A blower hood stands out from the side of a granulator. Two posts carry it from the machine's deck, past a side cover that must still lift off upward.

Datum: the cover's outer face and the deck's underside.
- The cover is 2 mm sheet and lies against the deck's side. Its lower edge is 5 below the datum.
- The deck's underside is flat from 14 inside the cover's face inward.
- Each end panel of the hood is 2 mm thick and is held by three M8 x 12 screws, 17 outside the cover and 35, 170 and 305 up.
- A 3 mm floor plate joins the posts, its top 12 below the deck.
- The hood with its floor weighs 11 kg, centred 165 outside the cover. Somebody may lean on its outer edge, 288 out, with 200 N. The posts share both.
- Hands reach the posts during cleaning.
- Yearly need: 300.

The cover has to drop between post and deck, so the post can't be fixed to the deck's side. It goes round below instead. The upright stands 1 mm outside the cover, passes 1 mm under its lower edge and meets the flat of the deck's underside along 51 mm, where it is welded.

That detour leaves a neck 11.7 mm deep just inside the cover. Half the hood's weight and half the 200 N bend it with 54 x 0.174 + 100 x 0.297 = 39 N·m. On a section of 12 x 11.7 that is about 140 MPa, so I take S355, which leaves a factor of 2.5 to yield.

The 12 mm thickness also gives the hood's M8 screws 10 mm of thread. The upright is 46 wide and ends 20 above the top screw.

A laser cuts this hooked outline as easily as a plain strip. The edges are then broken by 0.3 because hands meet them, and the three holes are drilled and tapped.

The part in CadQuery (millimetres):

```python
"""Hood post.

x runs from the machine's middle and z up from the floor:
the cover's outer face is at x = -450, the deck's underside at z = 135.
"""

import cadquery as cq

HALF = 450
SKIRT = 130
SHEET = 2
EDGE_BREAK = 0.3  # hands meet the post
UNDER = 135
DECK_HALF = HALF - SHEET
HOOD_POST = 12
HOOD_POST_X = -497
HOOD_SCREW_X, HOOD_SCREW_Z = -467, (170, 305, 440)

inner, outer, toe, seam = -HALF - 1, HOOD_POST_X, -418, -385

# corners (x, z) or (x, z, radius)
outline = [
    (inner, 460), (outer, 460, 10), (outer, 100, 24), (-442, 100, 4), (-440, 118, 3), (toe, 122, 3), (toe, SKIRT - 1, 2),
    (seam, SKIRT - 1), (seam, UNDER), (10 - DECK_HALF, UNDER), (5 - DECK_HALF, SKIRT - 1), (inner, SKIRT - 1),
]

part = cq.Workplane("XZ").polyline([p[:2] for p in outline]).close().extrude(-HOOD_POST)
for x, z, radius in (p for p in outline if len(p) == 3):
    part = part.edges(cq.selectors.NearestToPointSelector((x, HOOD_POST / 2, z))).fillet(radius)

# the outline is broken on both faces, the screw holes are left as cut
part = part.faces("<Y or >Y").edges().chamfer(EDGE_BREAK)

screw_holes = (
    cq.Workplane("XZ")
    .pushPoints([(HOOD_SCREW_X, z) for z in HOOD_SCREW_Z])
    .circle(8 / 2)
    .extrude(-HOOD_POST)
)

result = part.cut(screw_holes)
```
